Three small blades cut the grass under a robotic mower's disc, which turns at 2,800 rpm in either direction. Each swings freely on a 6 mm shoulder, 1.5 mm long, between the disc and a 10 mm screw head; the shoulder's axis is 62.5 mm from the disc's. A guard surrounds them at 92.7 mm radius, and the cut must be at least 160 mm wide. The blades hit twigs and stones, stay wet for days and are replaced by the owner. Counting only new mowers, 90,000 are needed a year.

The blade is a wearing part made in large numbers, so it should be a flat strip with one hole, blanked and pierced in one stroke. Stainless steel 420 can be hardened to keep an edge and resists rust well enough in wet grass.

It is 35 × 18 × 0.8 mm. The hole sits 8 mm from one end, so the other reaches 27 mm past the pivot. The tip's corners lie 9 mm to each side, which gives a cut of 2 × √(89.5² + 9²) = 180 mm, and they pass nearly 3 mm inside the guard while the blade points straight out. When it swings back by 18°, its leading corner reaches 62.5 + √(27² + 9²) = 91 mm; with 0.15 mm of play in the hole, 1.6 mm are left, so it still clears.

Both long edges are ground to 25°, since the disc runs both ways; reversing it brings the fresh edge to work.

The 6.3 mm hole and 0.7 mm of play in height let the blade swing back from a stone. It weighs 3.3 g and pulls outward with 21 N. Beside the hole about 8 mm² of steel carry that at under 3 MPa, so wear and knocks set the size, not the pull.

The model, in OpenSCAD:

```openscad
// Blade. Both long edges cut; the origin is under the eye.

$fn = 96;

eps = 1;

BLADE = [35, 18, 0.8];
BLADE_HOLE = 6.3;
BLADE_EYE = 8;
BLADE_EDGE = 25;

length = BLADE[0];
width = BLADE[1];
t = BLADE[2];

// An outline (y, z), extruded along x from x0 to x1.
module across(points, x0, x1) {
    translate([x0, 0, 0])
        rotate([90, 0, 90])
            linear_extrude(height = x1 - x0)
                polygon(points);
}

module bore(d, z0, z1) {
    translate([0, 0, z0])
        cylinder(d = d, h = z1 - z0);
}

difference() {
    across([
        [-width / 2, 0],
        [width / 2, 0],
        [width / 2 - t / tan(BLADE_EDGE), t],
        [t / tan(BLADE_EDGE) - width / 2, t]
    ], -BLADE_EYE, length - BLADE_EYE);
    bore(BLADE_HOLE, -eps, t + eps);
}
```
